This is the hollow motor shaft of a robot joint. It drives a strain-wave gear at up to 3000 rpm and 1.5 N m, in both directions. We need 200 a year.

Along the axis, in mm from the joint's output face, it carries:
- the gear's cam, 27.5 to 34.5, bore 16 with two flats 15 apart
- a 17 x 26 x 5 ball bearing, 36.4 to 41.4, which takes the gear's thrust both ways
- a magnet ring, 47.5 to 60.1, bore 19.6
- a second such bearing, 65.5 to 70.5
- a brake disc's hub, 70.5 to 80.4, bore 17 with flats 16 apart
- an encoder hub from 80.4, with a 17 mm pilot 2.6 deep and then an M15 x 0.5 thread to 85.5

A 12 mm cable tube runs through the whole shaft and turns at a different speed. The front end runs in grease. Keep the shaft light, since its inertia counts 10,000-fold at the joint.

The shaft has to be light and hollow, and locate six neighbours. I turn it from 7075-T6 and mill the flats. It is 60.1 mm long, with a 12.8 mm bore that clears the cable tube by 0.4 all round.

Both bearing journals are 17.012 mm for a light press, and each inner ring meets a shoulder of the 19.5 mm middle. That leaves 0.05 mm round the magnets for adhesive. A 22 mm collar behind them stops the ring from sliding back if its bond lets go.

Round seats centre the cam and brake disc, and flats 14.85 and 15.85 mm apart drive them. A circlip groove in front of the cam keeps it from creeping off. The thinnest wall that carries torque is at the front flats, 1.0 mm; 1500/(2 × 150 × 1.0) gives about 5 MPa in torsion.

The rear end is threaded M15 × 0.5, so the encoder's hub also clamps the brake's. Just before the thread, the 16.98 mm seat runs 1.2 mm into the encoder hub's pilot and centres it.

The part in CadQuery (millimetres):

```python
"""Rotor shaft 20."""

import cadquery as cq

# Z runs from the output face to the rear; sizes that end in _r are radii.
cup_length = 29
spline_width = 7
stack = 13
end_turn = 4
brake_length = 15

HUB_FLOOR = 5.5
WALL = 8
PLATE = 7
BALL_BORE_R = 8.5
BALL_R = 13
BALL_WIDTH = 5
RETAINER_Z = 1.3
RETAINER = 0.6
CIRCLIP_R, CIRCLIP, GROOVE_PLAY, SHAFT_NOSE = 7.6, 1, 0.1, 2.4     # DIN 471 16 x 1 in front of the wave generator
SHAFT_BORE_R, CAM_SEAT_R, ROTOR_SEAT_R, FLAT_DEPTH = 6.4, 8, 9.75, 0.5
FLAT_PLAY = 0.15                                                   # across the shaft's flats; its round seats centre cam and brake disc
SHAFT_THREAD_R = 7.5
SHAFT_THREAD = 2.5
NUT_FACE = -7.1
NUT_PILOT = 2.6
FIT = 0.02
BEARING_PRESS = 0.006
JOURNAL_R = BALL_BORE_R + BEARING_PRESS
TUBE_BEARING_Z = NUT_FACE + NUT_PILOT + SHAFT_THREAD

gear_end = HUB_FLOOR + cup_length
spline_z = gear_end - spline_width
front_bearing_z = gear_end + RETAINER_Z + RETAINER
wall_end = gear_end + WALL
stack_z = wall_end + 1 + end_turn
stator_end = stack_z + stack + end_turn
plate_z = stator_end + 1
brake_z = plate_z + PLATE
brake_end = brake_z + brake_length
disc_end = brake_end + NUT_FACE

cam, disc = CAM_SEAT_R + BEARING_PRESS, BALL_BORE_R - FIT / 2
front, shoulder = spline_z - SHAFT_NOSE, front_bearing_z + BALL_WIDTH
collar, seat_end = stack_z + stack, plate_z + BALL_WIDTH - 0.3
step, end = disc_end + 1.2, brake_end + TUBE_BEARING_Z - 0.3

# Half section, (r, z)
profile = [
    (SHAFT_BORE_R, front),
    (cam - 0.3, front), (cam, front + 0.3),
    (cam, gear_end),
    (JOURNAL_R - 0.2, gear_end), (JOURNAL_R, gear_end + 0.2),
    (JOURNAL_R, shoulder),
    (ROTOR_SEAT_R - 0.3, shoulder), (ROTOR_SEAT_R, shoulder + 0.3),
    (ROTOR_SEAT_R, collar),
    (ROTOR_SEAT_R + 1.25, collar),
    (ROTOR_SEAT_R + 1.25, collar + 2),
    (ROTOR_SEAT_R, collar + 2),
    (ROTOR_SEAT_R, plate_z),
    (JOURNAL_R, plate_z),
    (JOURNAL_R, seat_end),
    (disc, seat_end + 0.2),
    (disc, step - 0.3), (disc - 0.3, step),
    (SHAFT_THREAD_R, step),
    (SHAFT_THREAD_R, end - 0.3), (SHAFT_THREAD_R - 0.3, end),
    (SHAFT_BORE_R, end),
]
shaft = cq.Workplane("XZ").polyline(profile).close().revolve(360, (0, 0), (0, 1))

groove = (
    cq.Workplane("XY", origin=(0, 0, spline_z - CIRCLIP - GROOVE_PLAY))
    .circle(BALL_R)
    .circle(CIRCLIP_R)
    .extrude(CIRCLIP + GROOVE_PLAY)
)
shaft = shaft.cut(groove)

# The flats that drive the wave generator and the brake disc: width across them, the shaft's end, and their length from it.
shaft_flats = [
    (2 * (CAM_SEAT_R - FLAT_DEPTH) - FLAT_PLAY, front, SHAFT_NOSE + spline_width),
    (2 * (BALL_BORE_R - FLAT_DEPTH) - FLAT_PLAY, end, plate_z + BALL_WIDTH - 0.2 - end),
]
for across, z, length in shaft_flats:
    x = (across / 2 + BALL_R) / 2
    flats = (
        cq.Workplane("XY", origin=(0, 0, z))
        .pushPoints([(-x, 0), (x, 0)])
        .rect(BALL_R - across / 2, 2 * BALL_R)
        .extrude(length)
    )
    shaft = shaft.cut(flats)

result = shaft
```
